- Turns a small camera, ±175°, inside a sealed dome, and lets its wires through the middle.
- Datum: the axis and the top face of the upper bearing.
- Bearings: two 6801, stacked from 0 to −10 mm; 12 mm bore, inner rings 14.9 mm outside, set on the journal in retaining compound.
- Right below them sits a 12 x 1 mm snap ring without lugs; its groove is 11.5 mm in diameter and 1.1 mm wide.
- Driven by an acetal pinion: 18 teeth, module 0.8, 5 mm wide from +2 to +7 mm, its axis 20 mm away.
- On top, at +8 mm, sits a plastic yoke with a 4 mm floor, a 12.2 mm centring hole and two M2.5 screws 18 mm apart.
- Three 2 mm leads pass through and twist; their plugs need a 9 mm hole.
- Torque 0.056 N m at most; the camera and yoke weigh about 130 g.
- Dry. 30 a year.

Gear, journal and seat for the yoke must run true to one another, so they are one piece: 6061 bar, turned, then hobbed. A separate gear would need a joint on a very thin wall.

Centres of 20 mm and module 0.8 leave 32 teeth for the spindle. The gear is 6 mm thick, 1 mm more than the pinion. At 0.056 N m its teeth carry 4.4 N. The two M2.5 threads run through the gear's full thickness.

The bore takes 9 mm of a 12 mm journal. That leaves a wall of 1.5 mm, and 1.25 mm under the snap ring's groove just below the bearings, which is ample for this load.

A 14.5 mm shoulder rests on the upper bearing's inner ring and stays inside its 14.9 mm. On top, a 12 mm spigot, 2 mm high, centres the yoke.

The part in CadQuery (millimetres):

```python
"""Pan spindle. The hollow spindle with the pan gear cut on it.

z is up; the brief's datum, the top face of the upper bearing, lies at z = 76 (BASE_TOP).
"""

import math
import cadquery as cq

PAN_BEARING = (12, 21, 5, 14.9)
PAN_CLIP = (11.5, 1.1, 1, 1.3)
PAN_JOURNAL = PAN_BEARING[0] - 0.02
BASE_TOP = 76
PAN_MODULE = 0.8
PAN_TEETH = 32
PAN_BACKLASH = 0.08
GEAR_Z, YOKE_Z, SPINDLE_BORE, SPINDLE_END, SPINDLE_SHOULDER_D, SPIGOT_D, SPIGOT_H, YOKE_PCD = 78, 84, 9, 63, 14.5, 12, 2, 18
SIDES = (-1, 1)


def rod(d, z0, z1, spots=((0, 0),)):
    """A cylinder along z, from z0 to z1, at each of the spots."""
    return cq.Workplane("XY", origin=(0, 0, z0)).pushPoints(spots).circle(d / 2).extrude(z1 - z0)


def polar(r, degrees):
    return r * math.cos(math.radians(degrees)), r * math.sin(math.radians(degrees))


def gear_outline(teeth, z):
    """An involute spur gear of the pan drive, with a tooth on +x."""
    pitch_r = PAN_MODULE * teeth / 2
    base_r, root_r, tip_r = pitch_r * math.cos(math.radians(20)), pitch_r - 1.25 * PAN_MODULE, pitch_r + PAN_MODULE
    involute = lambda r: math.tan(a := math.acos(min(base_r / r, 1))) - a
    half = lambda r: math.degrees((math.pi * PAN_MODULE / 2 - PAN_BACKLASH) / (2 * pitch_r) + involute(pitch_r) - involute(r))
    radii = [root_r + (tip_r - root_r) * k / 5 for k in range(6)]
    step = 360 / teeth
    outline = cq.Workplane("XY", origin=(0, 0, z)).moveTo(*polar(root_r, -half(root_r)))
    for k in range(teeth):
        at = 360 * k / teeth
        outline = (
            outline
            .spline([polar(r, at - half(r)) for r in radii[1:]], includeCurrent=True)
            .threePointArc(polar(tip_r, at), polar(tip_r, at + half(tip_r)))
            .spline([polar(r, at + half(r)) for r in radii[-2::-1]], includeCurrent=True)
            .threePointArc(polar(root_r, at + step / 2), polar(root_r, at + step - half(root_r)))
        )
    return outline.close()


YOKE_SCREWS = [(0, e * YOKE_PCD / 2) for e in SIDES]
PAN_SEAT_Z = BASE_TOP - 2 * PAN_BEARING[2]

spindle = (
    gear_outline(PAN_TEETH, GEAR_Z)
    .extrude(YOKE_Z - GEAR_Z)
    .union(rod(SPIGOT_D, YOKE_Z, YOKE_Z + SPIGOT_H))
    .union(rod(SPINDLE_SHOULDER_D, BASE_TOP, GEAR_Z))
    .union(rod(PAN_JOURNAL, PAN_SEAT_Z, BASE_TOP))
    .union(rod(PAN_CLIP[0], SPINDLE_END, PAN_SEAT_Z))
    .union(rod(PAN_JOURNAL, SPINDLE_END, PAN_SEAT_Z - PAN_CLIP[1]))
    .cut(rod(SPINDLE_BORE, SPINDLE_END, YOKE_Z + SPIGOT_H))
    .faces("<Z or >Z")
    .edges()
    .chamfer(0.3)
    .cut(rod(2.5, GEAR_Z, YOKE_Z, YOKE_SCREWS))
)

result = spindle
```
